Robots of this type charge themselves by backing up to a station whose sprung contacts press on two bare metal faces. This part is one such face. Depths are from its seat on the rear cover.

- Contact face for the station: 80 x 10 mm in outline.
- A 2 mm dark band lies on the cover around it, with an opening of 80.6 x 10.6 mm and 2 mm corners.
- The bumper below reaches 9 mm out from the seat. The contact must stand proud of the band but stay behind the bumper.
- The cover is 3 mm plastic with two brass-sleeved holes of 4.3 mm, 28 mm to each side of the middle. A 0.8 mm cable lug or washer lies behind each.
- Nothing may interrupt the contact face.
- 15 A at up to 29.4 V; damp air from mopping; 3,000 a year.

At 15 A the section is far larger than needed: 15 / (80 x 10) is a tiny density through the face, and along the bar it is 15 / 80 = 0.19 A/mm². Copper is chosen for a low contact resistance, with nickel plating against tarnish in damp air. Milling from bar needs no tool of its own.

The bar is 8 mm thick. That puts the face 6 mm proud of the band and 1 mm behind the bumper, so a flat wall meets the bumper first. A 1 mm chamfer keeps the station's contacts from catching on an edge.

Fixing is from behind, to keep the face whole. Two blind M4 threads are 5.3 mm deep, and the drill's point stops 0.7 mm under the face. An M4 x 8 screw through 3.8 mm of cover and lug engages 4.2 mm. The screws clamp through the brass sleeves, so the plastic cannot creep and loosen the contact.

The part in OpenSCAD (millimetres):

```openscad
// Charging strip.

$fn = 96;

STRIP_W = 80;
STRIP_H = 10;
STRIP_T = 8;
STRIP_R = 2;
STRIP_CHAMFER = 1;
STRIP_SCREW_X = 28;
TAP_D = 4;
TAP_DEPTH = 5.3;
PITCH = 0.7;
POINT = tan(20);  // 140 degree drills

eps = 0.5;

// A tapped hole going up from z = 0, with its pilot hole
module tapped(m, depth) {
    r = m / 2;
    core = (m - PITCH) / 2;
    pilot_depth = depth + 2 * PITCH;
    rotate_extrude()
        polygon([
            [0, -eps],
            [r, -eps],
            [r, depth],
            [core, depth],
            [core, pilot_depth],
            [0, pilot_depth + core * POINT]
        ]);
}

// A rounded bar with its top edges chamfered
module strip_body() {
    hull()
        for (x = [-1, 1], y = [-1, 1])
            translate([x * (STRIP_W / 2 - STRIP_R), y * (STRIP_H / 2 - STRIP_R), 0])
                rotate_extrude()
                    polygon([
                        [0, 0],
                        [STRIP_R, 0],
                        [STRIP_R, STRIP_T - STRIP_CHAMFER],
                        [STRIP_R - STRIP_CHAMFER, STRIP_T],
                        [0, STRIP_T]
                    ]);
}

module charging_strip() {
    difference() {
        strip_body();
        for (s = [1, -1])
            translate([s * STRIP_SCREW_X, 0, 0])
                tapped(TAP_D, TAP_DEPTH);
    }
}

charging_strip();
```
